Inside the hollow tail of a floating spindle lies a preloaded spring unit. Your part closes that tail and keeps the unit in.

Distances count from the spindle's end face. The tail is 30 across outside and threaded M20 x 1 inside, 11 deep. A washer, 18.5 across, must bear on your part exactly 9 in from the face. A fixed tube, 12.5 across, runs through the middle, and your part slides along it without touching. Three ball grooves come out at the end face, their bottoms 12.5 from the axis; leave them open. The housing's floor is 13.5 behind the face at rest and comes 9 nearer.

The spring pushes with 57 to 90 N. If the machine's feed overruns, the washer pushes with 2 kN. The part must screw in firmly against the spring, and it runs in grease. We need 1,500 a year.

A flanged, threaded bush does this: the flange seats on the spindle's end face, and the shank, 9 long, sets where the washer bears. Nothing needs adjusting.

The M20 x 1 thread is 7 long. A 2 mm undercut, 18.4 across, lets the flange pull down flat. The 13.5 bore clears the 12.5 tube by 0.5 all round. The washer then bears on a ring from 13.5 to 17.9: 2,000 / 109 mm² = 18 MPa in the worst case.

The flange is 25 across, which leaves the ball grooves open, and has two flats at 22 for a spanner. At 3.5 thick it stays 1 short of the housing's floor when the spindle is fully back.

Stresses are low and nothing rolls on it, so heat-treated 42CrMo4 bar is turned, threaded, milled and blackened, with no hardening afterwards to distort the thread.

CAD program (CadQuery, mm):

```python
"""Retainer. The washer bears at z = 0; the spindle's end face is at z = 9, and +z points out of the tail."""

import cadquery as cq

EDGE = 0.3
CHAMFER = 1
RETAINER_M = 20
RETAINER_L = 9
RETAINER_HEAD_D, RETAINER_HEAD_H, RETAINER_FLATS, RETAINER_BORE = 25, 3.5, 22, 13.5
UNDERCUT_D, UNDERCUT_W = 18.4, 2

retainer = (
    cq.Workplane("XY")
    .circle(RETAINER_M / 2).extrude(RETAINER_L - UNDERCUT_W)
    .faces(">Z").workplane()
    .circle(UNDERCUT_D / 2).extrude(UNDERCUT_W)
    .faces(">Z").workplane()
    .circle(RETAINER_HEAD_D / 2).extrude(RETAINER_HEAD_H)
    .faces("<Z").edges().chamfer(CHAMFER)
    .faces(">Z").edges().chamfer(EDGE)
    .faces(">Z").workplane().hole(RETAINER_BORE)
)

# spanner flats
flats = (
    cq.Workplane("XY", origin=(0, 0, RETAINER_L))
    .rarray(1, RETAINER_FLATS + RETAINER_HEAD_D, 1, 2)
    .rect(RETAINER_HEAD_D, RETAINER_HEAD_D)
    .extrude(RETAINER_HEAD_H)
)

result = retainer.cut(flats)
```
